- Side wall of a pneumatic pipe clamp; two of them, 74 mm apart, carry everything between them.
- Datum: midway between the two jaw pivots; z up.
- Jaw pivot pins end against the cheek at x = ±63, z = 0, each held by an M6 screw.
- A plastic pipe rest is held by M6 screws at x = ±20, z = -3.
- The top edge is welded to a head plate whose underside is at z = 146, 94 mm wide.
- A cylinder, 62 mm square, hangs from the head between the cheeks.
- Load per cheek: 1.1 kN outward at each pivot when shut, and 0.72 kN of hanging weight.
- Worked beside by hand; low mass is welcome.
- 120 a year.

The outward pushes of the two pivots cancel inside the plate, so a flat cheek in tension does the work. S235 at 8 mm is laser-cut, drilled, welded to the head and powder coated afterwards.

The outline is 144 mm wide at the pivots, which leaves 8.7 mm from each hole's centre to the sloping edge. It narrows to 81 mm at z = 88 and ends 86 mm wide under the head, inside its 94 mm, with room for the weld.

Three slots and two round holes take out about 84 g per cheek. The tightest section for the pivots' pull is the strip under the lowest slot: 20 × 8 = 160 mm², so 1.1 kN gives 7 MPa. The thickness serves welding and flatness more than strength.

All screw holes are 6.6 mm. The screws clamp the cheeks against the pin ends, and the pins set the 74 mm.

The model, in CadQuery:

```python
"""Clamp cheek, lying flat: y here is the brief's z, and the thickness runs along z."""

import cadquery as cq

SIDE_T = 8
JAW_X = 63
REST_SCREWS = [(-20, -3), (20, -3)]
HEAD_Z = 146
CLEARANCE = {3: 3.4, 4: 4.5, 5: 5.5, 6: 6.6, 8: 9, 10: 11, 12: 13.5}


def mirrored(half):
    """A whole outline from its right half."""
    return [*half, *((-u, *rest) for u, *rest in reversed(half))]


part = (
    cq.Workplane("XY")
    .polyline(mirrored([(JAW_X + 14, -13), (40, 88), (43, HEAD_Z)]))
    .close()
    .extrude(SIDE_T)
)
part = part.edges("|Z").filter(lambda e: abs(e.Center().y - 88) < 1).fillet(30)
part = part.edges("|Z and <Y").fillet(9)

result = (
    part.faces(">Z")
    .workplane(origin=(0, 0, SIDE_T))
    .pushPoints([(0, 20), (0, 62), (0, 102)])
    .slot2D(26, 15, 90)
    .cutThruAll()
    .pushPoints([(-36, 26), (36, 26)])
    .hole(14)
    .pushPoints([(-JAW_X, 0), (JAW_X, 0), *REST_SCREWS])
    .hole(CLEARANCE[6])
)
```
